Datum: middle of the top edge; x along, y up.

- End member of the frame of a subsea magnetic anchor. Two magnet modules hang from it on pivots.
- A 10 mm deck plate is fixed along the whole top edge. 5 mm dowels stand in it at x = ±60, 5 mm proud. A tap must run through the deck at x = 0.
- Side rails, 40.5 deep, meet its ends at x = ±140.
- Pivot pins of 9.95 mm at (±125, -30.5), each pulling down with 7.85 kN.
- Level module roofs lie at y = -41.5. The modules tilt with their inner edges up and must be stopped at 21.5°. That edge has radius 5, centred 43.5 inward of the pivot and 16 below it when level.
- At mid-span a release jack lifts the deck with 14.9 kN, just outside this member. Its foot rises to y = -32.
- Seawater. 120 a year.

This is a beam between two pivots, lifted in the middle. The moment is 14,900 x 250 / 4 = 931,000 N mm. The foot limits the depth there to 31 mm, the tap's pocket takes 5 of them, and a bare 15 x 26 strip would see 551 MPa. So the deck has to work with it, and the member is welded to it from end to end. The outer top edge has a 4 mm bevel for that weld, because the jack opens the joint on that side.

It is stainless steel 316, plasma cut oversize and milled to outline. At the sides it is 40.5 deep, which leaves 5 mm of steel under each pin and 1 mm above the level modules.

Between side and middle, a notch sloping at 20.2° clears the tilting roof and meets its inner edge at 21.5°. The notch's top corner and the one toward mid-span have radius 6. A small pocket at x = 0 gives the tap room, and two blind holes take the dowels with 0.2 mm of play.

The model, in CadQuery:

```python
"""Cross member. Its top edge lies on Y = 0, and its outer face toward +Z. The sloping notches stop the modules by their roofs' inner edges, just past the tilt that the smallest tube asks for;
round the pivots they leave the roofs the same room as the rails do."""

import math
import cadquery as cq

MODULE_PITCH = 250
MODULE_H = 34
MODULE_W = 92  # at the working face; the sides lean outward from there
MODULE_LEAN = 5
MODULE_R = 5
PIVOT_Z = 45  # leaves 5 of the cross member under the pin
PIVOT_D = 10
TILT = 21.5  # a 600 mm tube asks for 21.2 degrees
PLATE_W, PLATE_T, PLATE_TOP = 320, 10, 85.5
PLATE_Z = PLATE_TOP - PLATE_T
CORNER_R = 20
FRAME_H, FRAME_MID_H = 40.5, 31  # the frame stays 1 clear of the level modules, so that they always lie flat
CROSS_T = 15  # its inner face is flush with the edge of a window in the deck
WELD_BEVEL = 4  # on the cross member's outer top edge; the weld fills it and is dressed flush
CROSS_L = PLATE_W - 2 * CORNER_R  # the frame is welded from four pieces, which meet where its corners end
NOTCH_X, NOTCH_ANGLE, NOTCH_R = 76.5, 50, 6
TAP_RELIEF_W, TAP_RELIEF_H, TAP_RELIEF_R = 12, 5, 4.5  # room for the tap under the deck's threaded hole
FRAME_DOWEL_D, FRAME_DOWEL_L, FRAME_DOWEL_X = 5, 10, 60
DOWEL_PLAY, DOWEL_ROOM = 0.2, 0.5  # a dowel is shut in between two blind holes: a push fit (m6 in H7) in one, free in the other
EDGE_BREAK = 0.3
STOP_DROP = PIVOT_Z - MODULE_H
RAIL_DROP = PIVOT_Z - (PLATE_Z - FRAME_H)


def tan(angle):
    return math.tan(math.radians(angle))


def drilled(diameter, depth):
    """The room that a twist drill leaves below Y = 0."""
    return (
        cq.Workplane("XY")
        .polyline([(0, 0), (0, -depth - diameter / 2 / tan(59)), (diameter / 2, -depth), (diameter / 2, 0)])
        .close()
        .revolve(360, (0, 0, 0), (0, 1, 0))
    )


FRAME_DOWEL_DEPTH = FRAME_DOWEL_L / 2 + DOWEL_ROOM

pivot = (MODULE_PITCH / 2, PIVOT_Z - PLATE_Z)
roof_edge = (MODULE_W / 2 + MODULE_H * tan(MODULE_LEAN) - MODULE_R * tan(45 + MODULE_LEAN / 2), STOP_DROP + MODULE_R)  # its centre, inward and down from the pivot
slope = TILT - math.degrees(math.acos((RAIL_DROP + MODULE_R) / math.hypot(*roof_edge)) - math.atan2(*roof_edge))
slope_foot = pivot[1] - RAIL_DROP / math.cos(math.radians(slope))
toe = (pivot[0] - (-FRAME_H - slope_foot) / tan(slope), -FRAME_H)
peak = (NOTCH_X, slope_foot + (pivot[0] - NOTCH_X) * tan(slope))
heel = (NOTCH_X - (peak[1] + FRAME_MID_H) / tan(NOTCH_ANGLE), -FRAME_MID_H)
right = [heel, peak, toe, (CROSS_L / 2, -FRAME_H), (CROSS_L / 2, 0)]

tap_relief = cq.Workplane("XY").box(TAP_RELIEF_W, 2 * TAP_RELIEF_H, CROSS_T).edges("|Z").fillet(TAP_RELIEF_R)
weld_bevel = (
    cq.Workplane("YZ")
    .polyline([(0, CROSS_T / 2), (-WELD_BEVEL, CROSS_T / 2), (0, CROSS_T / 2 - WELD_BEVEL)])
    .close()
    .extrude(CROSS_L / 2, both=True)
)

member = (
    cq.Workplane("XY")
    .polyline(right + [(-x, y) for x, y in reversed(right)])
    .close()
    .extrude(CROSS_T / 2, both=True)
    .edges("|Z")
    .filter(lambda e: abs(e.Center().x) < NOTCH_X + 1)  # the heels and peaks of the notches
    .fillet(NOTCH_R)
    .cut(tap_relief)
    .cut(weld_bevel)
    .faces(">Z")
    .workplane(origin=(0, 0, 0))
    .pushPoints([pivot, (-pivot[0], pivot[1])])
    .cskHole(PIVOT_D, PIVOT_D + 2 * EDGE_BREAK, 90)
)
for x in (-FRAME_DOWEL_X, FRAME_DOWEL_X):
    member = member.cut(drilled(FRAME_DOWEL_D + DOWEL_PLAY, FRAME_DOWEL_DEPTH).translate((x, 0, 0)))

result = member
```
